Design the upper half of the clamp that holds a quadcopter's arm at its root. Datum: the arm's axis.

The arm is a carbon tube of 40 mm. The lower half is in place, with M4 threads 25 mm to each side. The aircraft's upper plate, 2.5 mm thick, lies 23 mm above the axis. It has 4.5 mm screw holes 32.5 mm to each side, and 5 mm holes over the lower half's threads. A 5 x 8 mm dowel on the centreline must stand through the plate and reach 2 mm into the tube's wall, to set the arm upright.

The cap goes on loose, the plate is laid on and screwed down, and only then is the clamp tightened. At full thrust the tube pushes up with 3.75 kN. The next clamp along the tube is centred 44 mm away. We need 480 a year.

The tightening order settles most of the shape. The clamp bolts must be reached through 5 mm holes, so their heads sit in 7.5 mm counterbores on a floor 10 mm above the axis, well under the plate, and only the key passes through it. Outside them the cap is tapped M4 right through at 32.5 mm for the plate's own screws, which makes it 73 mm wide.

It is milled from 7075-T6 bar and is 24 mm long along the tube. If the plate helped with nothing, two M4 bolts would share 3.75 kN: 1,875 / 8.8 = 213 MPa, which stainless screws stand.

The bore is 40.05 mm and the lower face stops 0.3 mm above the axis, so the cap closes on the tube before it meets the other half. Over the tube 3 mm of metal remain, with a 4.97 mm hole that grips the dowel.

That crown sets the length and the alloy. If the tube presses evenly on the bore, the crown carries a pull of 1,875 N and a moment of 1,875 x (25 - 21.5) = 6,560 N mm. The thin plate, held 32.5 mm out, is too limber to be counted on. A cap 12 mm long would have only 7 x 3 mm left beside the hole: 90 + 630 = 720 MPa, where 6061-T6 yields at about 275. At 24 mm, 19 x 3 mm are left, which gives 33 + 230 = 263 MPa. 6061-T6 would barely stand that; 7075-T6 yields at about 500. The next clamp, if as long, is still 20 mm clear.

The canopy's side wall runs past the cap at 45 degrees to the arm, and square corners would stand 3 mm into it. So the four upright corners are cut off by 6 x 6 mm, which leaves a gap of only 1 mm but takes nothing from the crown.

The model, in CadQuery:

```python
"""Root cap, of 7075-T6."""

import cadquery as cq

ARM_D = 40
GRIP = 0.05  # a clamp's bore over its tube
SPLIT = 0.3  # half the gap between two clamp halves
PRESS = 0.03
COUNTERBORE = {3: 6, 4: 7.5}
CLEAR = {2: 2.4, 3: 3.4, 4: 4.5, 5: 5.5, 6: 6.6}
ROOT_DOWEL = (5, 8)  # from a plate through a clamp half into the tube's wall: it clocks the arm and carries its shear
ROOT_CLAMP = dict(bore=ARM_D, high=23, half=31, thick=12, bolt=25, screw=4, dowel=ROOT_DOWEL[0])
ROOT_CAP = dict(ROOT_CLAMP, half=36.5, thick=24, floor=10, plate=32.5, corner=6)  # floor: under the screws' heads; plate: the upper plate's screws; corner: cut off the upright corners, for the canopy


def make_clamp_half(bore, high, half, thick, bolt, screw, tapped, floor, plate, dowel, corner):
    """The tube lies along x; this half stands above it. A seat is tapped, a cap drilled clear."""
    reach = thick / 2 + half - corner  # of a square on its point, whose sides cut the corners
    tube = cq.Workplane("YZ").circle((bore + GRIP) / 2).extrude(thick, both=True)
    return (
        cq.Workplane("XY", origin=(0, 0, SPLIT))
        .box(thick, 2 * half, high - SPLIT, centered=(True, True, False))
        .edges("|X and >Z")
        .fillet(1.5)
        .cut(tube)
        .intersect(cq.Workplane("XY").polygon(4, 2 * reach).extrude(high))
        .copyWorkplane(cq.Workplane("XY", origin=(0, 0, high)))
        .pushPoints([(0, -bolt), (0, bolt)])
        .cboreHole(screw if tapped else CLEAR[screw], COUNTERBORE[screw], high - floor)
        .pushPoints([(0, -plate), (0, plate)])
        .hole(screw)
        .pushPoints([(0, 0)])
        .hole(dowel - PRESS)
    )


result = make_clamp_half(**ROOT_CAP, tapped=False)
```
